Design the lower half of a charging cable's control box, which lies on the ground. Datum: centre of the underside, x lengthwise, z up.

- Lid: meets at z = 38 on a bowed outline, 242 x 96 mm. Its groove, 2.5 wide and 3 deep, runs 2.55 inside the outline and holds a 2 mm sealing cord.
- Six M3 x 10 screws from below at (±104, ±29) and (0, ±35), each sealed by a 5 x 1.5 O-ring at the seam. The lid's threads start at z = 38.
- Circuit board: 186 x 76, underside at z = 10.5, 2.9 mm screws at x = -88, -16, 88 and y = ±32. Notches of 7.5 mm radius, centred on (0, ±35), clear the middle case screws' posts.
- Cords: 10 mm, on the axis at z = 23.5. Boots need a 16 mm hole through 3 mm of wall, with a flat outer seat at x = ±119.7 for a 23 mm flange.
- Clamps: at x = ±108, feet at z = 23.5, crown 4 above them, 3.5 mm screws at y = ±11.
- Sheath collars: each cord's sheath ends at x = ±94 in a shrink collar, 12 mm across, from x = ±92 to ±102. It needs a rest at x = ±97.

Cord pull 100 N, IP66, -30 to 50 °C, mains inside. 30,000 a year.

The tub has to seal, hold both cords and insulate mains, so I mould it in flame-retardant polycarbonate, which stays tough in frost. Walls are 3.2 mm and the floor 3 mm, with 2 degrees of draft.

A tongue 1.5 mm high and 1.3 mm wide enters the lid's groove. It leaves 1.5 mm for the 2 mm cord, a 25% squeeze. The six posts are cored from below, which keeps their walls thin and sinks the screw heads; 3.5 mm of plastic stays between head and seam, 2.3 mm under the O-ring. A 1.2 mm recess squeezes each O-ring by 20%.

Six drafted bosses take the board's screws, and six slim rests support it between them.

The cord cradles are cut 0.3 mm above the cord's axis. Their bottom lies 4.7 mm below the clamp's feet, so the 10 mm sheath is pressed to 8.7 mm. Pads inside the curved end walls give each boot a flat 3 mm wall. Slides in the tool form those holes.

The part in FreeCAD (millimetres):

```python
"""Base."""

import FreeCAD as App
import Part
from FreeCAD import Vector
from math import atan2, degrees, hypot, radians, sqrt, tan

CABLE_D = 10
PILOT, CLAMP_PILOT = 2.3, 2.8  # for screws of 2.9 and 3.5
BOX_PLAN = (121, 48, 118, 44.5, 13)  # half length, half width, corner x, corner y, corner radius
SEAM = 38
BOX_DRAFT = 2
WALL = 3.2
FLOOR = 3
GASKET_INSET = 2.55
TONGUE = 1.5
POSTS = [(x, side * y) for x, y in ((-104, 29), (0, 35), (104, 29)) for side in (1, -1)]
WELL_TOP, SEAL_SEAT, SEAL_GROOVE = 34.5, 1.2, (5, 8.8)
ENTRY_Z, BOOT_X, BOOT_D = 23.5, 119.7, 23
ENTRY_D = 16
ENTRY_WALL = 3
BOOT_BARB = 18.5
CLAMP_X = 108
SADDLE_PITCH = 22
POWER_Z = 10.5
POWER_SCREWS = [(x, y) for x in (-88, -16, 88) for y in (-32, 32)]
POWER_RESTS = [(-67, -26), (-36, -26), (19, -26), (-53, 20), (19, 22), (62, 22)]
COLLAR_D, REST_X, REST_SIZE = CABLE_D + 2, 97, (2.6, 15)  # a collar seals the end of each cord's sheath and lies in a rest, clear of the board

X, Y, Z = Vector(1, 0, 0), Vector(0, 1, 0), Vector(0, 0, 1)


def pegs(points, z0, z1, d0, d1=None):
    """Round bosses or holes along z, d0 across at z0 and d1 at z1."""
    if d1:
        return [Part.makeCone(d0 / 2, d1 / 2, z1 - z0, Vector(x, y, z0)) for x, y in points]
    return [Part.makeCylinder(d0 / 2, z1 - z0, Vector(x, y, z0)) for x, y in points]


def pilots(points, mouth, end, d=PILOT):
    """Cored holes, d across at mid depth, drafted from their mouth."""
    flare = (end - mouth) * tan(radians(0.6))
    return pegs(points, min(mouth, end), max(mouth, end), d + flare, d - flare)


def turned(*profile):
    """A solid of revolution about z from (diameter, z) corners."""
    points = [Vector(d / 2, 0, z) for d, z in profile]
    return Part.Face(Part.makePolygon(points + points[:1])).revolve(Vector(), Z, 360)


def sleeve(bore, d, z0, z1):
    return turned((bore, z0), (d, z0), (d, z1), (bore, z1))


def bowed(plan, z, inset=0):
    """An outline of four flat arcs with round corners."""
    length, width, x, y, corner = plan
    end_r = (y ** 2 + (length - x) ** 2) / (2 * (length - x))
    side_r = (x ** 2 + (width - y) ** 2) / (2 * (width - y))
    a, b = end_r - length, side_r - width
    # the corner's centre, where its arc touches both flat arcs
    span = hypot(a, b)
    along = ((end_r - corner) ** 2 - (side_r - corner) ** 2 + span ** 2) / (2 * span)
    across = sqrt((end_r - corner) ** 2 - along ** 2)
    cx = -a + (along * a + across * b) / span
    cy = (across * a - along * b) / span
    t_end = degrees(atan2(cy, cx + a))
    t_side = degrees(atan2(cy + b, cx))
    edges = []
    for s, turn in ((1, 0), (-1, 180)):
        for px, py, radius, start, end in (
            (-a, 0, end_r, -t_end, t_end),
            (cx, cy, corner, t_end, t_side),
            (0, -b, side_r, t_side, 180 - t_side),
            (-cx, cy, corner, 180 - t_side, 180 - t_end),
        ):
            edges.append(Part.makeCircle(radius - inset, Vector(s * px, s * py, z), Z, turn + start, turn + end))
    return Part.Wire(edges)


def rim_band(width, height):
    """A band of this width along the gasket's line."""
    outer = Part.Face(bowed(BOX_PLAN, SEAM, GASKET_INSET - width / 2)).extrude(Z * height)
    inner = Part.Face(bowed(BOX_PLAN, SEAM, GASKET_INSET + width / 2)).extrude(Z * height)
    return outer.cut(inner)


def tub(inset, floor, radius):
    """The base's drafted form, this far inside its outer face, rounded at the floor."""
    low_inset = inset + (SEAM - floor) * tan(radians(BOX_DRAFT))
    form = Part.makeLoft([bowed(BOX_PLAN, floor, low_inset), bowed(BOX_PLAN, SEAM, inset)], True, True)
    return form.makeFillet(radius, [e for e in form.Edges if abs(e.CenterOfMass.z - floor) < 0.001])


def ribs(x, size, height, taper):
    """A pair of drafted blocks on the floor, at x and -x."""
    length, width = size[0] / 2, size[1] / 2
    lean = height * tan(radians(taper))
    rib = Part.makeWedge(-length, 0, -width, lean - width, lean - length,
                         length, height, width, width - lean, length - lean)
    rib.rotate(Vector(), X, 90)
    return [rib.translated(Vector(s * x, 0, FLOOR)) for s in (1, -1)]


def entry_cut(out):
    """The boot's hole and flat seat in an end wall."""
    return turned((0, -4), (ENTRY_D, -4), (ENTRY_D, 0), (BOOT_D + 1, 0), (BOOT_D + 1 + out / 3, out), (0, out))


def entries():
    return [App.Placement(Vector(s * BOOT_X, 0, ENTRY_Z), App.Rotation(Y, s * 90)) for s in (1, -1)]


base = tub(0, 0, 4).cut(tub(WALL, FLOOR, 1.5))
base = base.fuse(rim_band(2 * (WALL - GASKET_INSET), TONGUE)).removeSplitter()
base = base.fuse(pegs(POSTS, FLOOR, SEAM, 12.4, 11)).removeSplitter()
base = base.cut(pegs(POSTS, 0, WELL_TOP, 7.6, 6.3))
base = base.cut(pegs(POSTS, WELL_TOP, SEAM, 3.4))
groove = sleeve(*SEAL_GROOVE, SEAM - SEAL_SEAT, SEAM)
base = base.cut([groove.translated(Vector(x, y, 0)) for x, y in POSTS])
base = base.fuse(pegs(POWER_SCREWS, FLOOR, POWER_Z, 6.4, 6)).removeSplitter()
base = base.cut(pilots(POWER_SCREWS, POWER_Z, FLOOR - 1.2))
base = base.fuse(pegs(POWER_RESTS, FLOOR, POWER_Z, 3, 2.6)).removeSplitter()

# cable cradles between the saddle bosses
bosses = [(x, y * SADDLE_PITCH / 2) for x in (CLAMP_X, -CLAMP_X) for y in (1, -1)]
base = base.fuse(pegs(bosses, FLOOR, ENTRY_Z, 7.8, 7)).removeSplitter()
base = base.fuse(ribs(CLAMP_X, (2.6, SADDLE_PITCH), ENTRY_Z - FLOOR - 2, 0.7)).removeSplitter()
base = base.cut(Part.makeCylinder(CABLE_D / 2, 2 * CLAMP_X + 6, Vector(-CLAMP_X - 3, 0, ENTRY_Z + 0.3), X))
base = base.cut(pilots(bosses, ENTRY_Z, FLOOR, CLAMP_PILOT - 0.1))

# rests under the sheath collars
base = base.fuse(ribs(REST_X, REST_SIZE, ENTRY_Z - FLOOR - 2, 0.7)).removeSplitter()
base = base.cut([Part.makeCylinder(COLLAR_D / 2, 4, Vector(x - 2, 0, ENTRY_Z), X) for x in (REST_X, -REST_X)])

# flat seats for the boots' barbs
seats = ribs(BOOT_X - ENTRY_WALL + 0.8, (2, BOOT_BARB + 3), ENTRY_Z - FLOOR + BOOT_BARB / 2 + 1, 0.55)
base = base.fuse(seats).removeSplitter()
base = base.cut([entry_cut(3).transformed(place.toMatrix()) for place in entries()])

result = base
Part.show(result)
```
